- Supports three cables that cross behind a robot's arm, so that their plugs and the cable chain take no strain. Two combs are used, one on each of two ribs.
- Datum: the rib's lower front corner; x back, y up.
- The rib's side face offers M4 threads at (8, 19) and (21, 19). At that height the rib ends at x 29.
- The cables cross square to the rib's face, 22.5 mm up, as they leave the chain: sensors 4.5 mm at x 48, encoder 5.5 mm at x 58, power 6 mm at x 70.
- They must come out sideways, with plugs on.
- Allow 20 N of pull along the cables.
- 400 a year.

The cables lie up to 41 mm beyond the rib, so this is a small cantilever loaded across its thickness. I take 8 mm acetal plate. With 20 N on the farthest cable, the section through the second screw hole, about 11 x 8 mm net, sees roughly 8 MPa.

Plugs stay on, so the holes open upward. Each is 0.4 mm smaller than its cable, and its mouth is three quarters of the cable's diameter: enough to push the cable in by thumb and to keep it there. Edges at the mouths are rounded by 1 mm to spare the sheath.

The rim stands at y 28, 5.5 mm above the cables' centres. Milling with a 3 mm cutter gives the whole outline in one clamping, as the narrowest mouth is 3.4 mm wide, and the two plain 4.5 mm screw holes are drilled. A laser can cut the outline too, but only with fume extraction and never unwatched: acetal gives off formaldehyde under the beam and catches fire easily.

The part in CadQuery (millimetres):

```python
"""Arm comb."""

import cadquery as cq

CLEARANCE = {2: 2.2, 2.5: 2.7, 3: 3.4, 4: 4.5, 5: 5.5, 6: 6.6, 8: 9}

ARM_COMB_SCREWS = [(8, 19), (21, 19)]
CABLE_D = {"sensors": 4.5, "encoder": 5.5, "power": 6, "air": 8, "high voltage": 6, "earth": 4}
CHAIN_H = 35
LOOP_BRACKET_T = 5
COMB_T = 8
COMB_GRIP = 0.4
COMB_MOUTH = 0.75


def cable_d(name):
    return CABLE_D[name[2:]]


ARM_ROW = LOOP_BRACKET_T + CHAIN_H / 2
COMB_RIM = 5.5
ARM_LINES = {"Y sensors": (48, ARM_ROW), "Y encoder": (58, ARM_ROW), "Y power": (70, ARM_ROW)}
ARM_COMB_OUTLINE = [(2, 12), (76, 14), (76, ARM_ROW + COMB_RIM), (2, ARM_ROW + COMB_RIM)]

part = cq.Workplane("XY").polyline(ARM_COMB_OUTLINE).close().extrude(COMB_T)

# a seat for each cable, with a mouth that opens at the rim
for name, (x, y) in ARM_LINES.items():
    seat = cq.Workplane("XY").center(x, y).circle((cable_d(name) - COMB_GRIP) / 2).extrude(COMB_T)
    mouth = (
        cq.Workplane("XY")
        .center(x, y + COMB_RIM)
        .rect(COMB_MOUTH * cable_d(name), 2 * COMB_RIM)
        .extrude(COMB_T)
    )
    part = part.cut(seat).cut(mouth)

# corners along the rim, then the other three corners of the plate
part = part.edges("|Z").edges(">Y").edges("not <X").fillet(1)
part = part.edges("|Z").edges("<X").fillet(2)
part = part.edges("|Z").edges(">X").edges("<Y").fillet(2)

screws = cq.Workplane("XY").pushPoints(ARM_COMB_SCREWS).circle(CLEARANCE[4] / 2).extrude(COMB_T)

result = part.cut(screws)
```
